An outdoor battery cabinet has removable side panels, 698 mm wide and 2,143 mm high. This seal closes the joint between a panel and the steel frame. Heights count from the panel's lower edge, widths from its centre line.

- Keep out dust and driving rain (IP54) at -20 to +40 °C.
- Fill a gap of 4 mm, which spacer sleeves on the panel's screws fix.
- The sleeves, 8 mm thick, stand 337 mm out on both sides, at heights of 143, 613, 1,083, 1,553 and 2,023 mm.
- The frame's posts begin 320 mm out on one side and 310 mm on the other. Its sill reaches up to 40 mm, and its top rail begins at 2,122 mm.
- Gas from a faulty cell in the upper bay must not reach the machine bay below. A rail at 473 to 513 mm parts the two.
- The same seal must fit panels whose two posts are swapped.
- 1,500 a year.

The seal has to close the panel's edge and also part two bays, so I make it a ring with a cross bar, in one piece without joints. It is cut from flat foam sheet, which needs no die.

The foam is 6 mm thick. In the 4 mm gap it is squeezed by a third.

The strip is 8 mm wide. On the narrower side only 13 mm lie between the post's edge, at 320 mm, and the sleeves, which begin at 333 mm. The ring's outer edge runs at 332 mm, so it passes 1 mm inside the sleeves and needs no screw holes that could leak. That makes it 664 mm wide. At 2,133 mm high it ends 5 mm short of the panel at top and bottom, over the sill and the top rail.

The cross bar is centred at 493 mm, on the middle of the 40 mm rail. Left and right halves are alike, so one cut fits every panel.

The part in CadQuery (millimetres):

```python
"""Side gasket. Its cross bar seals the battery bay from the machine bay.
The origin is the panel's middle, 1071.5 above its lower edge, and y points up. PANEL_Z and SPLIT_Z count from the ground, 132 below that edge."""

import cadquery as cq

FRAME_D = 1400
HEIGHT = 2300
SKID_H = 110
SOLE_T = 22
FRAME_Z = SKID_H + SOLE_T
SEAL_T = 6
SPLIT_Z = 625  # between machine bay and battery bay
SEAM = 2
ROOF_SKIRT = 24
PANEL_W, PANEL_Z = FRAME_D / 2 - SEAM, (FRAME_Z, HEIGHT - ROOF_SKIRT - 1)
SEAL_W = 8
SIDE_SEAL_IN = (17, 5)


def rounded(w, h, t, r=3):
    return cq.Workplane("XY").box(w, h, t, centered=(True, True, False)).edges("|Z").fillet(r)


def ring(w, h, width, t):
    return rounded(w, h, t).cut(rounded(w - 2 * width, h - 2 * width, t))


w = PANEL_W - 2 * SIDE_SEAL_IN[0]
h = PANEL_Z[1] - PANEL_Z[0] - 2 * SIDE_SEAL_IN[1]
cross_bar = (
    cq.Workplane("XY", origin=(0, SPLIT_Z - sum(PANEL_Z) / 2, 0))
    .rect(w, SEAL_W)
    .extrude(SEAL_T)
)

result = ring(w, h, SEAL_W, SEAL_T).union(cross_bar)
```
